Design the cell of a single-use electroporation cuvette, 12.5 mm square and 45 mm tall, for a pocket of 12.65 mm; we need 1,000,000 a year. Measured from the bench and the cell's axis, it carries two upright aluminium H sections from 1.5 to 24.5 mm up, with wet faces 2 mm and contact faces 6.25 mm from the axis; each has a wet plate 10.5 × 1 mm, a web of 1.5 mm and a pad 11.7 × 1.2 mm, with R0.4 corners and R0.25 ends. Up to 800 µL of buffer stands between them, must stay visible and must not leak, and a pipette tip 50 mm long and 6 mm across at its collar must reach the bottom. A cap slides over the top 5.4 mm, gripping at 12.24 mm, and rests on the rim with up to 70 N; the cell must also stand without rocking.

The sample must be seen and the metal sealed in, so the body is clear polycarbonate, injection moulded round both electrodes. It fills their channels and shrinks onto the wet plates' edges, which lie 0.6 to 0.8 mm deep in the windows.

The well is 9.3 mm long at the top and its floor is 2.3 mm up, which gives about 807 µL below the electrodes' tops. Only its windows have draft; the metal faces stay parallel. Above it, 45° ramps open into a 10 mm chamber, because the tip is about 5 mm thick at the rim and would jam in a 4 mm slot.

The rim has a 0.3 mm outer chamfer to lead the cap on and a 0.5 mm inner one for the tip. The land between them is 0.45 mm wide; if two sides take the 70 N, it sees 70 / (2 × 11 × 0.45) = 7 MPa on average.

The floor is cored to 1.3 mm. Two feet with a 0.4 mm relief between them keep a bowed base from rocking.

The model, in CadQuery:

```python
"""Body."""

from math import radians, tan
import cadquery as cq

DRAFT = 0.5
WIDTH = 12.5  # standard cuvette, for a cuvette holder of 12.65 to 13
HEIGHT = 45  # standard cuvette
CORNER_R = 0.4
MOUTH = 10  # standard cuvette
MOUTH_R = 0.6
MOUTH_LEAD = 0.5  # leads a pipette tip in
RIM_CHAMFER = 0.3  # leads the cap on
BASE_WIDTH = 11.5
BASE_HEIGHT = 1.5
BASE_R = 1
BASE_DRAFT = 2
FOOT_R = 0.3
FOOT_WIDTH = 1.5
FOOT_HEIGHT = 0.4
GAP = 4  # between the wet faces: 2.5 kV on the pads gives 6.25 kV/cm
WELL_LENGTH = 9.3  # 800 microlitres stand below the electrodes' tops
FLOOR_LAP = 0.8  # depth to which the floor buries each wet plate's lower edge
FLOOR = BASE_HEIGHT + FLOOR_LAP
FLOOR_THICKNESS = 1.3
RECESS_WIDTH = 2.4  # cores the floor out from below
FLOOR_R = 0.5
LAND = 0.5  # blunt toe of each ramp, on the electrode's top
RAMP_ANGLE = 45
ELECTRODE_HEIGHT = 23
ELECTRODE_DEPTH = (WIDTH - GAP) / 2
PAD_THICKNESS = 1.2
PAD_WIDTH = 11.7  # its edges lie behind the windows' faces, clear of the contacts if it is loaded crosswise
WET_THICKNESS = 1
WET_WIDTH = 10.5  # windows and floor shrink on its three buried edges and seal the well
WEB = 1.5
END_R = 0.25  # tumbled edges: they leave no sharp notch in the plastic, and lead the pads between the contacts
ON_MIN_X = (False, True, False)
ELECTRODE_PLACES = [
    cq.Location((0, 0, 0), (0, 0, 1), turn) * cq.Location((GAP / 2, 0, BASE_HEIGHT)) for turn in (0, 180)
]


def rounded_rect(width, height, radius):
    return cq.Sketch().rect(width, height).vertices().fillet(radius)


def make_electrode():
    """A length of H profile: wet plate at x = 0, web, contact pad."""
    pad_back = ELECTRODE_DEPTH - PAD_THICKNESS
    pad = (
        cq.Workplane(origin=(pad_back, 0, 0))
        .box(PAD_THICKNESS, PAD_WIDTH, ELECTRODE_HEIGHT, centered=ON_MIN_X)
    )
    return (
        cq.Workplane()
        .box(WET_THICKNESS, WET_WIDTH, ELECTRODE_HEIGHT, centered=ON_MIN_X)
        .union(cq.Workplane().box(ELECTRODE_DEPTH, WEB, ELECTRODE_HEIGHT, centered=ON_MIN_X))
        .union(pad)
        .edges("|Z")
        .fillet(CORNER_R)
        .faces("<Z or >Z")
        .edges()
        .fillet(END_R)
    )


def body_outside():
    """The base with a foot under each window, the waist between the pads, and the square top."""
    waist, shoulder = BASE_HEIGHT + END_R, BASE_HEIGHT + ELECTRODE_HEIGHT - END_R
    top = (
        cq.Workplane(origin=(0, 0, shoulder))
        .placeSketch(rounded_rect(WIDTH, WIDTH, CORNER_R))
        .extrude(HEIGHT - shoulder)
    )
    # The waist wraps the pads' inner corners
    inner_x = WIDTH / 2 - END_R
    outside = (
        cq.Workplane(origin=(0, 0, waist))
        .rect(WIDTH - 2 * (PAD_THICKNESS - CORNER_R), WIDTH)
        .extrude(shoulder - waist)
        .union(top)
        .edges(cq.selectors.BoxSelector((-inner_x, -1, shoulder - 1), (inner_x, 1, shoulder + 1)))
        .fillet(END_R)
        .faces(">Z")
        .edges()
        .chamfer(RIM_CHAMFER)
    )
    # Base and feet
    base = (
        cq.Workplane(origin=(0, 0, waist))
        .placeSketch(rounded_rect(BASE_WIDTH, WIDTH, BASE_R))
        .extrude(-waist, taper=BASE_DRAFT)
    )
    between_feet = (
        cq.Workplane("YZ", origin=(-WIDTH / 2, 0, FOOT_HEIGHT / 2))
        .placeSketch(cq.Sketch().trapezoid(WIDTH - 2 * FOOT_WIDTH, FOOT_HEIGHT, 90 - BASE_DRAFT))
        .extrude(WIDTH)
    )
    # Recess under the well
    recess = (
        cq.Workplane()
        .slot2D(WELL_LENGTH - 2 * FLOOR_R, RECESS_WIDTH, 90)
        .extrude(FLOOR - FLOOR_THICKNESS, taper=BASE_DRAFT)
        .faces(">Z")
        .edges()
        .fillet(FOOT_R)
    )
    return outside.union(base).faces("<Z").edges().fillet(FOOT_R).cut(between_feet).cut(recess)


def body_inside():
    """The upper chamber, two ramps and the well between the electrodes."""
    well_top = BASE_HEIGHT + ELECTRODE_HEIGHT + LAND
    ramp_top = well_top + ELECTRODE_DEPTH * tan(radians(RAMP_ANGLE))
    side = [(GAP / 2, well_top), (WIDTH / 2, ramp_top), (WIDTH / 2, HEIGHT)]
    rim = cq.Workplane(origin=(0, 0, HEIGHT))
    ramps = (
        cq.Workplane("XZ", origin=(0, WIDTH / 2, 0))
        .polyline(side + [(-x, z) for x, z in reversed(side)])
        .close()
        .extrude(WIDTH)
    )
    chamber = (
        rim.placeSketch(rounded_rect(MOUTH, MOUTH, MOUTH_R))
        .extrude(-(HEIGHT - well_top), taper=DRAFT)
        .intersect(ramps)
    )
    # The lead-in runs out into the chamber
    lead_in = (
        cq.Workplane(origin=(0, 0, HEIGHT))
        .placeSketch(rounded_rect(MOUTH + 2 * MOUTH_LEAD, MOUTH + 2 * MOUTH_LEAD, MOUTH_R + MOUTH_LEAD))
        .extrude(-1.5 * MOUTH_LEAD, taper=45)
    )
    # Only the well's windows have draft: the wet faces are parallel
    well = (
        cq.Workplane("YZ", origin=(-GAP / 2, 0, (FLOOR + well_top) / 2))
        .placeSketch(cq.Sketch().trapezoid(WELL_LENGTH, well_top - FLOOR, 90 - DRAFT, angle=180))
        .extrude(GAP)
        .edges("|X and <Z")
        .fillet(FLOOR_R)
    )
    return chamber.union(lead_in).union(well)


outside, inside, electrode = body_outside(), body_inside(), make_electrode()
body = outside.cut(inside)
for place in ELECTRODE_PLACES:
    body = body.cut(cq.Workplane(obj=electrode.val().moved(place)))

result = body
```
